- Leads nine lines up through the turning joint of a robot's base, and keeps the joint's oil away from them. It stands still.
- Datum: the underside of the base's roof. The roof is 30 mm thick with a 90 mm bore, and has four M6 threads underneath on a 112 mm circle. The part goes in from below.
- Two 90 x 110 x 12 shaft seals close on it, 30 to 42 mm and 212 to 224 mm above the datum. The upper one turns with the robot's column, 185° either way at 105°/s.
- Between them a gear with a 94 mm bore spins round it at about 1,050 rpm.
- It must come out above the column's deck, 233 mm up.
- Lines: four of 13 mm, three of 11, two of 8. They twist with the column.
- 400 a year.

The seals set the outside at 90 mm, made 89.94 so that it enters the roof. That leaves 2 mm to the spinning gear.

The lines fill 916 mm². A bore of 76 mm gives 4,536 mm², so they take 20% and can twist freely. The wall is then 7 mm, stiff enough to stay round under the seals. The bore is chamfered 2 mm at both mouths, where moving cables would chafe.

A flange of 130 x 8 mm with four 6.6 mm holes hangs it from the roof. The tube rises 243 mm above the flange face, 10 over the deck.

Its top end goes up through both seals, and meets the upper one against the lip, which faces down to the oil. A plain chamfer of 1.5 mm at 45° would be too short and too steep: it brings the end down to 86.9 mm, where a 90 mm seal asks for about 85, and the lip may be cut or folded. So the last 7 mm taper to 85 mm, at 19° to the axis, with both edges of the taper rounded. It starts 236 mm up, 12 above the upper seal, which thus runs on the full diameter.

Turned from solid bar, the flange would call for 26 kg of steel to make a part of under 4 kg. I cast it in ductile iron over a core and turn it all over. The two bands under the seals are then plunge-ground to Ra 0.2 to 0.8 µm, as the spiral left by a turning tool would lead oil past the lips. The upper seal rubs at only 0.08 m/s, so the surface needs no hardening.

The model, in build123d:

```python
"""Cable tube."""

import math
from dataclasses import dataclass
from build123d import *

X, Y, Z = Vector(1, 0, 0), Vector(0, 1, 0), Vector(0, 0, 1)
STOCK = 4  # on the machined faces of iron castings
PILOT_PLAY = 0.06  # off each spigot
PITCH = {3: 0.5, 4: 0.7, 5: 0.8, 6: 1, 8: 1.25, 10: 1.5, 12: 1.75, 16: 2, 20: 2.5, 24: 3}
CLEARANCE = {3: 3.4, 4: 4.5, 5: 5.5, 6: 6.6, 8: 9, 10: 11, 12: 13.5, 16: 17.5, 20: 22, 24: 26}
CAP_HEAD = {3: (5.5, 2.5), 4: (7, 3), 5: (8.5, 4), 6: (10, 5), 8: (13, 6), 10: (16, 8), 12: (18, 10), 16: (24, 14)}  # ISO 4762: head, key


def facing(normal, x=0, y=0, z=0):
    """The plane through a point that looks along one of the axes."""
    return Plane((x, y, z), x_dir=Y if normal.X else X, z_dir=normal)


def polar(radius, angle, about=(0, 0)):
    return about[0] + radius * math.cos(math.radians(angle)), about[1] + radius * math.sin(math.radians(angle))


def circle_of(radius, count, start=0.0):
    return tuple(polar(radius, start + k * 360 / count) for k in range(count))


def corners(u, v, about=(0, 0)):
    return tuple((about[0] + a * u, about[1] + b * v) for a, b in ((1, 1), (-1, 1), (-1, -1), (1, -1)))


@dataclass(frozen=True, eq=False)
class Holes:
    """Like holes, drilled into the face `plane`; tapped to `depth` if they have a pitch."""
    plane: Plane
    points: tuple
    d: float
    depth: float
    pitch: float = 0
    through: bool = False
    counterbore: tuple = ()  # diameter, depth

    def places(self, lift=0.0):
        return [self.plane.location * Pos(u, v, lift) for u, v in self.points]


def tapped(plane, points, size, depth, pitch=None, through=False):
    return Holes(plane, tuple(points), size, depth, pitch or PITCH[size], through)


def clear(plane, points, size, depth, sunk=0):
    return Holes(plane, tuple(points), CLEARANCE[size], depth, 0, True, (CAP_HEAD[size][0] + 1, sunk) if sunk else ())


@dataclass(frozen=True, eq=False)
class Bore:
    """A round seat sunk into the face `plane`, with a lead-in chamfer."""
    plane: Plane
    d: float
    depth: float
    lead: float = 1


@dataclass(frozen=True, eq=False)
class Pad:
    """A machined face, round (d,) or oblong (length, width): what stands over it to `height` is milled off."""
    plane: Plane
    size: tuple
    height: float


@dataclass(frozen=True, eq=False)
class Notch:
    """A 90 degree groove along the x of the face `plane`: the zero of an axis."""
    plane: Plane
    length: float
    depth: float = 2


BASE_TOP = 262
BASE_ROOF = 30
BASE_CEILING = Pad(facing(-Z, z=BASE_TOP - BASE_ROOF), (340,), STOCK + 1)
CABLE_TUBE_D, CABLE_TUBE_BORE, CABLE_TUBE_FLANGE = 90, 76, (130, 8)
BASE_TUBE_HOLES = tapped(BASE_CEILING.plane, circle_of(56, 4, 45), 6, 15)
COLUMN_DECK = 465


def outline(points, plane=Plane.XY):
    """A sketch through corners (u, v), or (u, v, radius) where they are rounded."""
    with BuildSketch() as sketch:
        with BuildLine():
            Polyline([p[:2] for p in points], close=True)
        make_face()
        for u, v, radius in (p for p in points if len(p) > 2):
            fillet(sketch.vertices().sort_by_distance((u, v, 0))[0], radius)
    return plane.location * sketch.sketch.face()


def turned(profile, plane=Plane.XY):
    """The profile (r, z), revolved about the plane's normal."""
    return plane.location * Solid.revolve(outline(profile, Plane.XZ), 360, Axis.Z)


def prism(points, plane, height):
    return Solid.extrude(outline(points, plane), plane.z_dir * height)


def rod(plane, d, height):
    return Solid.make_cylinder(d / 2, height, plane)


def cuts(*features):
    """What the machines take out for these pads, notches, bores and holes."""
    tools = []
    for f in features:
        if isinstance(f, Pad):
            tools.append(rod(f.plane, f.size[0], f.height) if len(f.size) == 1 else prism([(u, v, 10) for u, v in corners(f.size[0] / 2, f.size[1] / 2)], f.plane, f.height))
        elif isinstance(f, Notch):
            tools.append(f.plane.location * prism([(0, -f.depth), (f.depth + 1, 1), (-f.depth - 1, 1)], facing(X, -f.length / 2), f.length))
        elif isinstance(f, Bore):
            mouth = [(f.d / 2, -f.lead), (f.d / 2 + f.lead, 0)] if f.lead else [(f.d / 2, 0)]
            tools.append(turned([(0, -f.depth), (f.d / 2, -f.depth), *mouth, (0, 0)], f.plane))
        else:
            r, core, drilled = f.d / 2, (f.d - f.pitch) / 2, f.depth + 2 * f.pitch
            floor = [(0, -drilled), (core, -drilled), (core, -f.depth)] if f.pitch and not f.through else [(0, -f.depth)]
            mouth = [(r, -f.counterbore[1]), (f.counterbore[0] / 2, -f.counterbore[1]), (f.counterbore[0] / 2, 0)] if f.counterbore else [(r, 0)]
            hole = turned([*floor, (r, -f.depth), *mouth, (0, 0)])
            tools += [place * hole for place in f.places()]
    return tools


def machine(*features):
    """Cuts the features from the part in hand."""
    add(cuts(*features), mode=Mode.SUBTRACT)


def shaft(*steps, start=0.0, lead=0.5):
    """The outside (r, z) of a stepped shaft with chamfered ends; a step is (diameter, the z at which it ends)."""
    points, z = [], start
    for d, end in steps:
        points += [(d / 2, z), (d / 2, end)]
        z = end
    (first, _), (last, _) = points[0], points[-1]
    return [(first - lead, start), (first, start + abs(lead)), *points[1:-1], (last, z - abs(lead)), (last - lead, z)]


def bore(*steps, start=0.0, lead=0.5):
    return shaft(*steps, start=start, lead=-lead)


def lathe(outside, inside=None):
    """Revolves a piece from its outside and its bore."""
    revolve(outline(outside + (inside or [(0, outside[0][1]), (0, outside[-1][1])])[::-1], Plane.XZ), Axis.Z)


CABLE_TUBE_LENGTH = COLUMN_DECK + 10 - BASE_CEILING.plane.origin.Z
CABLE_TUBE_OUTSIDE = shaft(CABLE_TUBE_FLANGE[:1] + (0,), (CABLE_TUBE_D - PILOT_PLAY, CABLE_TUBE_LENGTH), start=-CABLE_TUBE_FLANGE[1], lead=1.5)
CABLE_TUBE_OUTSIDE[-2:] = [(CABLE_TUBE_OUTSIDE[-2][0], CABLE_TUBE_LENGTH - 7, 3), (85 / 2, CABLE_TUBE_LENGTH, 1)]  # a rounded taper, which opens the upper seal's lip
CABLE_TUBE_INSIDE = bore((CABLE_TUBE_BORE, CABLE_TUBE_LENGTH), start=-CABLE_TUBE_FLANGE[1], lead=2)
CABLE_TUBE_HOLES = clear(facing(-Z, z=-CABLE_TUBE_FLANGE[1]), BASE_TUBE_HOLES.points, 6, CABLE_TUBE_FLANGE[1])

with BuildPart() as part:
    lathe(CABLE_TUBE_OUTSIDE, CABLE_TUBE_INSIDE)
    machine(CABLE_TUBE_HOLES)

result = part.part
```
